- The panel closes one corner of the machine bay at the back of a refrigerated table, carries its mains parts, and forms the lid of a steel terminal box behind it.
- Datum: the panel's lower corner nearest the table's middle; x toward the table's side, z up.
- Free width: x = -1 (next cover) to 168 (side panel's return). The bay opening runs from z = 20 to 270.
- Fixings: 4.2 mm screws at (14, 7.5) and (90, 7.5); M5 at (14, 288), (126, 288) and (154, 288).
- Terminal box: inside x = 24 to 148 and z = 44 to 256, 94 mm deep; 4.2 mm screws at (15.5, 150) and (156.5, 150).
- To carry, all opening into the box: a controller (cut-out 71 × 29 mm, 60 mm deep), an M16 cord gland, a 12 mm fuse holder, a terminal block on one 4.2 mm screw, and an M4 earth stud.
- Warm, dusty air; 115 V. 1,200 a year.

Everything live must sit inside the box's outline, and the panel must be earthed, so it is metal. Galvanised steel, 0.8 mm thick, is cheap and enough out of sight. It stays flat, 166.8 × 300 mm, because the screws round its edge and the box behind stiffen it. One laser program cuts the outline and every hole.

The controller goes highest, centred at (86, 225), where its display is easiest to read. The cord enters low at (116, 75), with the panel's earth stud beside it at (61, 75). The fuse sits above the gland at (116, 140), and the terminal block beside it at (61, 140). Current thus runs upward from cord to fuse to controller.

Holes are 16.5 mm for the gland and 12.5 mm for the fuse holder. Screw holes are 4.5 mm, or 5.5 mm for M5, which leaves play for a welded cabinet.

CAD program (CadQuery, mm):

```python
"""Control panel, drawn where it sits in the table.

The origin is on the floor, under the middle of the table's front; y runs to the back, z up.
The brief's datum, the panel's lower corner nearest the table's middle, is at (720, 800, 130).
"""

import cadquery as cq

WIDTH = 1830
DEPTH = 800
SKIN = 0.8
PLATE = 1.2
CLEAR = 4.5
CLEAR_M5 = 5.5
GLAND_HOLE = 16.5
PANEL_HOLE = 12.5
RETURN = 25
BASE_Z = 150
BEAM_H = 25
CASTOR_X = 860
BACKING_PITCH = 28
COVER_Z = (130, 430)
PANEL_X = 720
BOX_X = 806
BOX_Z = 280
BOX = (126, 95, 215)
BOX_FLANGE = 14
SIDE_X = WIDTH / 2 - PLATE
SIDES = (-1, 1)
CONTROLLER, TERMINALS, EARTH, GLAND, FUSE = ((BOX_X + x, z) for x, z in ((0, 355), (-25, 270), (-25, 205), (30, 205), (30, 270)))
BOX_SCREWS = [(BOX_X + s * (BOX[0] + BOX_FLANGE + 1) / 2, BOX_Z) for s in SIDES]
PANEL_SCREWS = [(x, COVER_Z[1] - 12) for x in (PANEL_X + BACKING_PITCH / 2, CASTOR_X - BACKING_PITCH / 2, CASTOR_X + BACKING_PITCH / 2)]
COVER_SCREWS = [(x, BASE_Z - BEAM_H / 2) for x in (PANEL_X + 14, CASTOR_X - 50)]

panel = (
    cq.Workplane("XZ", origin=(0, DEPTH, 0))
    .moveTo(PANEL_X, COVER_Z[0])
    .rect(SIDE_X - RETURN - 2 - PANEL_X, COVER_Z[1] - COVER_Z[0], centered=False)
    .extrude(SKIN)
)
panel = panel.pushPoints([CONTROLLER]).rect(71, 29).cutThruAll()  # cut-out of a 32 x 74 controller
panel = panel.pushPoints([GLAND]).circle(GLAND_HOLE / 2).cutThruAll()
panel = panel.pushPoints([FUSE]).circle(PANEL_HOLE / 2).cutThruAll()
panel = panel.pushPoints([EARTH, TERMINALS, *COVER_SCREWS, *BOX_SCREWS]).circle(CLEAR / 2).cutThruAll()
panel = panel.pushPoints(PANEL_SCREWS).circle(CLEAR_M5 / 2).cutThruAll()

result = panel
```
